- A plate that passes a feed screw's thrust to a piston and ties the screw to two guide rods.
- Datum: the face on which the screw's collar bears, and the feed axis.
- Screw: collar 16 mm across with a 0.3 mm chamfer. Ahead of it a spigot of 11.96 mm passes through the plate. A 5 x 40 mm spring pin crosses the spigot upright, 6 mm ahead of the datum.
- Rods: 54 mm to the left and right, behind the plate, with M6 threads in their ends.
- Piston: lies flat against the front. An M4 ball plunger, 24 mm to the right, clicks into its back.
- Room: it enters a 140 mm bore.
- Load: 11.5 kN at a stall. At either end stop it is held back only at the two rods' places.
- 300 a year, in a chilled food machine.

The end stop decides the thickness. The screw pushes in the middle with 11.5 kN, and each rod holds back 5.75 kN at 54 mm, which bends the plate with 310 N m. At the middle, 80 mm of height less the 12 mm bore leaves 68 mm. At 12 mm thick, less the pin's hole, the stress is about 205 MPa against a yield of 275 MPa for 6061-T6. A 10 mm plate would reach about 310 MPa.

Bending falls toward the rods, so the outline tapers from 80 mm in the middle to 18 mm at the ends. It stays well inside the bore. A laser cuts this flat outline from plate; drilling and countersinking follow.

The rod screws are countersunk in the front, because the piston must lie flat there. The pin's hole runs through the full height at mid-thickness, where bending stress is lowest. The collar presses on the plate with about 157 MPa.

CAD program (build123d, mm):

```python
"""Pusher. Its front lies on z = 0, and the datum face on z = 12.

The feed axis is z, which points to the rear; x points right and y down. UP, DOWN, AFT and RIGHT name the program's own axes, with the plate lying on its front.
"""

from build123d import *

CLEAR = {3: 3.4, 4: 4.5, 5: 5.5, 6: 6.6}  # holes for screws
PUSHER_T = 12
PUSHER_W = 80
DETENT_X = 24
SPIGOT_D = 12
DRIVE_PIN_D = 5
ROD_X = 54
UP = (0, 0, 1)
DOWN = (0, 0, -1)
AFT = (0, 1, 0)
RIGHT = (1, 0, 0)


def at(x, y, z, way=UP, turn=0):
    """A place whose z points that way."""
    return Location(Plane((x, y, z), x_dir=AFT if way[0] else RIGHT, z_dir=way)) * Rotation(0, 0, turn)


def shape(*corners):
    """A flat polygon; a third number rounds its corner."""
    face = Face(Wire.make_polygon([c[:2] for c in corners]))
    for x, y, radius in (c for c in corners if len(c) > 2):
        face = face.fillet_2d(radius, [face.vertices().sort_by_distance((x, y, 0))[0]])
    return face if face.normal_at().Z > 0 else -face


def mirrored(*half):
    """The corners of a right half, followed by those of the left."""
    return [*half, *[(-c[0], *c[1:]) for c in half[::-1]]]


with BuildPart() as pusher:
    with BuildSketch():
        add(shape(*mirrored((14, -PUSHER_W / 2, 20), (ROD_X + 9, -9, 7), (ROD_X + 9, 9, 7), (14, PUSHER_W / 2, 20))))
    extrude(amount=PUSHER_T)
    Hole(SPIGOT_D / 2)
    with Locations(at(ROD_X, 0, 0, DOWN), at(-ROD_X, 0, 0, DOWN)):
        CounterSinkHole(CLEAR[6] / 2, 6.72, counter_sink_angle=90)
    with Locations((DETENT_X, 0)):
        Hole(4 / 2)
    with Locations(at(0, 0, PUSHER_T / 2, AFT)):
        Cylinder(DRIVE_PIN_D / 2, PUSHER_W, mode=Mode.SUBTRACT)

result = pusher.part
```
